An operator's screen hangs on an arm with two upright pivots. It should swing by hand and then stay put, without a clamp lever. We need the washers that give the drag.

At each pivot a 25 mm steel pin passes through a 66 mm round aluminium knuckle. One washer lies between the knuckle and the arm, another between the knuckle and the pin's 62 mm head. A screw draws the stack together with about 1 kN and can be retightened. It is an M8 cap screw, set in the pin with medium threadlocker, whose head bears on the arm's far side; the pin is round, and nothing else keeps it from turning in the arm. On the arm's side a 10 mm stop pin stands out of the knuckle, centred 25 mm from the axis. The pivot should resist 10 N pushed at 400 mm, which is 4 N m. Motion is slow and dry, and grease near the circuit boards is unwelcome. 800 a year.

Two washers share the work, but not equally. With acetal on metal at a friction of about 0.2, the one next to the arm gives 0.2 × 1,000 N × 0.016 m = 3.2 N m. The one under the pin's head could give as much, but the pin slips in the arm first: the screw's head rubs at a mean radius of only 5.5 mm, and at a friction of 0.15 it holds 0.15 × 1,000 N × 0.0055 m = 0.8 N m. Together that is 4.0 N m, just the 4 N m asked for, with nothing in hand. More force would not stop the slip. The screw is locked in the pin, so its head wears the arm at every swing, and a wrench turns screw and pin together instead of retightening them. The pin must therefore be kept from turning: a dog-point set screw in the arm's side, standing in a lengthwise groove in the pin, does that and still lets the M8 screw draw the pin in. Then both washers give their full 3.2 N m, or 6.4 N m together at 1 kN. The friction is an assumption, but the screw can correct it.

Acetal needs no grease, and it starts to slide without a jerk, so the screen can be set finely.

The stop pin limits the outside: its near edge is 20 mm from the axis, so a 38 mm washer passes it with 1 mm to spare. The bore is 26 mm, half a millimetre clear of the pin all round. The pin then takes the side load directly and the washer only rubs on its faces. These have 603 mm², or 1.7 N/mm² under 1 kN, which acetal bears without creeping much.

At 3 mm thick it is a plain ring, laser cut from sheet. All four positions use the same one.

The model, in CadQuery:

```python
"""Friction washer."""

import cadquery as cq

PIN_D = 25
WASHER = (38, 3)

result = (
    cq.Workplane("XY")
    .circle(WASHER[0] / 2)
    .circle(PIN_D / 2 + 0.5)
    .extrude(WASHER[1])
)
```
